We build the bed of a robot track in 2.2 m sections, and this cross member ties the two side beams together at both ends and in the middle. The beams are 100 mm high, with corners rounded to 15 mm, and their inner faces are 620 mm apart. A 5 mm deck lies between them, flush with their tops, and is welded to the member's upper edge.

End members of neighbouring sections meet face to face. There they are joined by M10 × 50 screws with nuts 8.4 mm high, put in from below the deck, and must be located so that the rail seats line up. When the carriage crosses a joint, up to 12 kN of shear can pass through it at one rail, 375 mm from the bed's middle. One shape should serve all three places. Yearly need: 600.

Beams and deck settle the outline at 620 × 95 mm, so thickness and joint are what I choose. Two 20 mm plates make a 40 mm grip. With the nut that is 48.4 mm, which an M10 × 50 screw just fills.

I don't rely on the screws for location, because they sit in 11 mm clearance holes. Two 16 mm dowels, 400 mm apart, do that and take the shear. The rail lies outside them, so the nearer one carries 12 × 575 / 400 = 17 kN: 86 MPa in the pin and 54 MPa of bearing pressure in the plate. Four screws at ±85 and ±255 mm clamp the faces. All six holes lie in one row 45 mm above the lower edge, near mid-height, where a tool reaches them from below.

The plate is laser-cut S235, which welds readily to beams and deck. The screw holes are narrower than the plate is thick, so they are drilled. The dowel holes are reamed only after welding, in a jig set from the rail seats; reamed earlier, they would move with the weld.

CAD program (CadQuery, mm):

```python
"""Bed rib, drawn lying flat: x runs across the bed from its middle, y up from the lower edge, z through the thickness."""

import cadquery as cq

CLEAR = {3: 3.4, 4: 4.5, 5: 5.5, 6: 6.6, 8: 9, 10: 11, 12: 13.5, 16: 17.5, 24: 26}
BED_X = 430
BEAM_W = 120
BEAM_H = 100
DECK_T = 5
RIB_T = 20
DECK_W = 2 * (BED_X - BEAM_W)
RIB_H = BEAM_H - DECK_T
SPLICE_XS, SPLICE_Z, SPLICE_PIN_XS, SPLICE_PIN_D = [-255, -85, 85, 255], 45, [-200, 200], 16

RIB_HOLES, RIB_PIN_HOLES = ([(x, SPLICE_Z) for x in xs] for xs in (SPLICE_XS, SPLICE_PIN_XS))

rib = (
    cq.Workplane("XY")
    .box(DECK_W, RIB_H, RIB_T, centered=(True, False, False))
    .faces(">Z")
    .workplane(origin=(0, 0, RIB_T))
    .pushPoints(RIB_HOLES)
    .hole(CLEAR[10])
    .faces(">Z")
    .workplane(origin=(0, 0, RIB_T))
    .pushPoints(RIB_PIN_HOLES)
    .hole(SPLICE_PIN_D)
)

result = rib
```
